Two side supports hold the tilting cradle of a welding positioner, one with the drive and one with a plain pivot. One design must serve for both.

- Datum: the tilt axis.
- Pivot or gearbox: 50 mm spigot and a flange up to 140 mm across on the outer face, with six M10 screws on a 100 mm circle.
- Welded bed: its top is 372 mm below the axis. An 80 mm square cross tube meets the inner face, centred 152 mm ahead and 332 mm below.
- Tooling overhangs the support. Its underside is 118 mm above the axis when level and tips forward with the cradle by up to 51°.
- Loads: 800 N m drive torque, 4.5 kN at the pivot.
- Both seats must share one axis after welding.
- 1000 a year.

A flat piece serves both sides, since it can be fitted either way. I laser-cut it from 20 mm S235.

The foot is 322 mm long, enough to carry the cross tube's end. The drive's 800 N m bends it at only 2.3 MPa there.

The outline follows the tooling. A square front corner would be struck, so the edge slopes from near the top down to a corner 212 mm ahead and 90 mm below the axis. At 51° that corner lies 212 × sin 51° - 90 × cos 51° = 108 mm toward the tooling, which leaves 10 mm.

Welding pulls plates out of line. The 50 mm seats are therefore bored together afterwards, and a 142 mm patch on each face is skimmed by 1 mm. The remaining 18 mm gives the M10 threads 1.8 diameters. Three 9 mm holes hold the plate in the welding jig and on the mill.

The part in CadQuery (millimetres):

```python
"""Upright. The tilt axis at the origin."""

import cadquery as cq

CLEAR = {3: 3.4, 4: 4.5, 5: 5.5, 6: 6.6, 8: 9, 10: 11, 12: 13.5, 16: 18}
LEAD_IN = 0.5

PLATE_T = 20

TILT_Z = 692
BED_BEAM = (200, 300, 6, 14, 640)
BED_TOP = BED_BEAM[1] + PLATE_T
UPRIGHT_Y = (-212, 110)
PIVOT_BORE = 50
FACED = 1
UPRIGHT_HOLES = [(-150, -130), (70, -130), (-150, -332)]  # for the welding jig and the mill

(front, back), foot = UPRIGHT_Y, BED_TOP - TILT_Z

part = (
    cq.Workplane("XY")
    .polyline([(front, foot), (back, foot), (back, -120), (74, 76), (-60, 76), (front, -90)])
    .close()
    .extrude(PLATE_T)
    .edges("|Z")
    .edges(">Y")
    .fillet(60)
)

# a round patch faced down on either side
for z in (0, PLATE_T - FACED):
    part = part.cut(cq.Workplane("XY", origin=(0, 0, z)).circle(142 / 2).extrude(FACED))

# the pivot bore, its edge chamfered
top = PLATE_T - FACED
r = PIVOT_BORE / 2
part = (
    part.cut(cq.Workplane("XY").circle(r).extrude(PLATE_T))
    .edges(cq.selectors.BoxSelector((-r - 1, -r - 1, top - 0.5), (r + 1, r + 1, top + 0.5), boundingbox=True))
    .chamfer(LEAD_IN)
)

# M10 taps around the bore
part = part.cut(cq.Workplane("XY").polarArray(100 / 2, 0, 360, 6).circle(10 / 2).extrude(PLATE_T))

part = part.cut(cq.Workplane("XY").pushPoints(UPRIGHT_HOLES).circle(CLEAR[8] / 2).extrude(PLATE_T))

result = part
```
